Design the enclosure that takes a motor's power leads from its housing to an upright connector. The datum is the connector's axis on the housing's flat top; x runs rearward.
- The leads, three of 1.5 mm², rise through a 15 × 19 mm opening centred at x = 39.5 mm. A fourth goes to an earth screw at x = 5 mm. Their slack is stored inside, and the connector is soldered while held above the box.
- Connector: flange 38 mm square, holes 29.4 mm apart, barrel 28.6 mm across and 11.5 mm deep, solder cups 15.5 mm deep, 22 mm tall above its seat. Its top may stand 60 mm above the housing.
- Housing threads: M3 on the same 29.4 mm square, and M3 at x = 23.5 and 37.5 mm, 20 mm each side.
- Gaskets above and below, each 0.8 mm when clamped. IP65.
- 20,000 a year.

I die-cast the box in A380, open at the bottom, so one core forms the whole inside. Only the two sealing faces are milled.

The main part is 40 mm square and 24.2 mm high. With both gaskets the solder cups end 10.3 mm above the housing, and the leads' slack coils in that space. The connector's top stands 47.8 mm up. The roof opening is a little over 29 mm, so the 28.6 mm barrel drops in after soldering.

The inside has cut corners. The solid corners guide four long screws that clamp connector, box and gaskets to the housing together.

A low duct, 26 mm wide, runs back to x = 50 mm and covers the lead opening with 21 mm of inside width. Feet 3 mm thick beside it take four more M3 screws. They press the gasket down beside the opening and hold the box when the connector is off.

CAD program (CadQuery, mm):

```python
"""Power box. The origin is on the connector's axis at the box's underside, 0.8 mm above the housing's top; x runs rearward and z up."""

import cadquery as cq

STOCK = 0.5
DRAFT = 1
CORE_DRAFT = 3
BLEND = 0.8
CLEAR = {2: 2.2, 3: 3.4, 4: 4.5, 6: 6.6}
BOX_W, BOX_H, BOX_R, BOX_WALL = 40, 24.2, 4.5, 2.5
DUCT_W, DUCT_L = 26, 50
DUCT_TOP = [(0, 12), (34.5, 12), (38.5, 8.5), (45.5, 8.5), (DUCT_L, 4.5)]
DUCT_ROOF = [(0, 10), (33.5, 10), (37.5, 6.5), (44.5, 6.5), (DUCT_L, 1.6)]
FOOT_W, FOOT_T, FOOT_X, FOOT_Y = 48, 3, (23.5, 37.5), 20
SHELL_HOLES = 29.4
PANEL_HOLE = 29.2

FOOT_BOLTS = [(x, y) for x in FOOT_X for y in (-FOOT_Y, FOOT_Y)]


def rounded_block(x, length, width, radius, height, draft):
    """A drafted block with rounded corners, standing on the stock's underside."""
    outline = cq.Sketch().rect(length, width).vertices().fillet(radius)
    return cq.Workplane("XY", origin=(x, 0, -STOCK)).placeSketch(outline).extrude(height, taper=draft)


def socket_room(width):
    """The room under a receptacle, with a boss in each corner for its screws."""
    return (
        cq.Sketch()
        .rect(width, width)
        .vertices()
        .chamfer(width - 25)
        .reset()
        .vertices()
        .fillet(4)
    )


def duct(wall, top, draft):
    """The stepped duct behind the power box, or with a wall the room in it."""
    side = (
        cq.Workplane("XZ")
        .polyline([(0, -STOCK), *top, (DUCT_L, -STOCK)])
        .close()
        .extrude(DUCT_W, both=True)
    )
    return rounded_block(
        DUCT_L / 2, DUCT_L - 2 * wall, DUCT_W - 2 * wall, 2, top[0][1] + 1, draft
    ).intersect(side)


def power_box_casting():
    outside, inside = duct(0, DUCT_TOP, 2), duct(BOX_WALL, DUCT_ROOF, CORE_DRAFT)
    ceiling = BOX_H - BOX_WALL
    foot = rounded_block(
        sum(FOOT_X) / 2 - 1.5, FOOT_X[1] - FOOT_X[0] + 12, FOOT_W, 4, FOOT_T + STOCK, CORE_DRAFT
    )
    room = (
        cq.Workplane("XY", origin=(0, 0, -STOCK))
        .placeSketch(socket_room(BOX_W - 2 * BOX_WALL))
        .extrude(ceiling + STOCK, taper=2)
    )
    panel_hole = (
        cq.Workplane("XY", origin=(0, 0, ceiling))
        .circle((PANEL_HOLE + 0.5) / 2)
        .extrude(BOX_WALL + STOCK, taper=5)
    )
    return (
        rounded_block(0, BOX_W, BOX_W, BOX_R, BOX_H + 2 * STOCK, DRAFT)
        .union(outside)
        .union(foot)
        .cut(room)
        .edges(cq.selectors.BoxSelector((-BOX_W, -BOX_W, ceiling - 0.01), (BOX_W, BOX_W, ceiling + 0.01)))
        .fillet(BLEND)
        .cut(inside)
        .cut(panel_hole)
    )


casting = power_box_casting()
machined = cq.Workplane("XY").box(4 * DUCT_L, 4 * DUCT_L, BOX_H, centered=(True, True, False))
shell_holes = (
    cq.Workplane("XY")
    .rarray(SHELL_HOLES, SHELL_HOLES, 2, 2)
    .circle(CLEAR[3] / 2)
    .extrude(BOX_H)
)
foot_holes = cq.Workplane("XY").pushPoints(FOOT_BOLTS).circle(CLEAR[3] / 2).extrude(FOOT_T)

result = casting.intersect(machined).cut(shell_holes).cut(foot_holes)
```
